Two USB type A sockets, one above the other, need a screen that earths them to a case's front and anchors them to the circuit board. Take the centre of the face at the level of the board's top as datum, with y inward and z up, in mm. The mouths are 12.5 x 5.1 and 8.7 deep, with floors at z 1.1 and 9.8. The face passes through a 15.8 x 17 window centred at z 8, and its bare steel edge, from y 0.3 to 1.5, must be touched on both sides. The board is 1.6 thick, starts at y 3.3 and offers 1.6 holes at x ±5.5, y 10 and 15.7. Plugs go in with up to 35 N, in room air up to 50 °C, and 3,000 screens are needed a year.

Plugging in pushes the sockets back and tips them, so the anchoring matters as much as the screening. The screen is a box of 0.25 mm nickel-plated brass, 14.8 x 16 x 17 mm, closed except at the two mouths and an opening in its floor. Its long edges are bevelled by 1.2 mm. A closed floor would keep all eight of the sockets' contacts, four abreast over 7 mm, from the board. The opening is therefore 9 mm wide, between the left and right legs, and runs from y 9 back to the rear wall.

Four legs, 1.3 mm wide and 3 mm long, go through the board and are soldered. A 35 N push at the upper mouth, 12.35 mm above the board, tips the box about its rear edge at y 17. The front legs are 7 mm from there and take about 30 N each, or 92 MPa on their 0.325 mm² section, which brass carries.

The window leaves 0.5 mm on each side. One spring finger per side, 2.5 mm wide, fills it and bears on the steel's bare edge 1 to 1.5 mm behind the face. Each finger is a ramp, so the front panel can slide over it from ahead.

The model, in CadQuery:

```python
"""USB sockets."""

import cadquery as cq

PLAY = 0.5                                  # round the sockets in their window
USB_A = (12.5, 5.1, 0, 8.7)                 # width, height, start, end
SHIELD = 0.25
LEG = 1.3
LEG_L = 3
FINGER_W, FINGER = 2.5, [(0.4, 0), (1, PLAY), (1.5, PLAY), (5, 0)]
W, H, DEEP, CORNER = 14.8, 16, 17, 1.2
PORTS = [(0, 1.1), (0, 9.8)]
LEGS = [(x, y) for x in (-5.5, 5.5) for y in (10, 15.7)]
SIDE_FINGER = 8
OPENING_W, OPENING_Y = 9, 9                 # in the floor, for the contacts: width and start
SEATED = (True, False, False)


def socket_block(inset):
    """A socket's outline, less an inset all round, with the rooms for its plugs."""
    width, height, start, end = USB_A
    rooms = (
        cq.Workplane("XY")
        .pushPoints([(x, start, z) for x, z in PORTS])
        .box(width, end - start, height, centered=SEATED)
    )
    return (
        cq.Workplane("XY", origin=(0, inset, inset))
        .box(W - 2 * inset, DEEP - 2 * inset, H - 2 * inset, centered=SEATED)
        .edges("|Y")
        .chamfer(CORNER)
        .cut(rooms)
    )


legs = cq.Workplane("XY").pushPoints(LEGS).rect(SHIELD, LEG).extrude(-LEG_L)

# Its spring fingers are solid ramps, as they lie in the window
finger = (
    cq.Workplane("XY", origin=(0, 0, SIDE_FINGER))
    .polyline([(W / 2 + out, y) for y, out in FINGER])
    .close()
    .extrude(FINGER_W / 2, both=True)
)

# The contacts pass through the floor between the legs, ahead of the rear wall
opening = (
    cq.Workplane("XY", origin=(0, OPENING_Y, 0))
    .box(OPENING_W, DEEP - SHIELD - OPENING_Y, SHIELD, centered=SEATED)
)

usb_sockets = (
    socket_block(0)
    .cut(socket_block(SHIELD))
    .cut(opening)
    .union(legs)
    .union(finger)
    .union(finger.mirror("YZ"))
)

result = usb_sockets
```
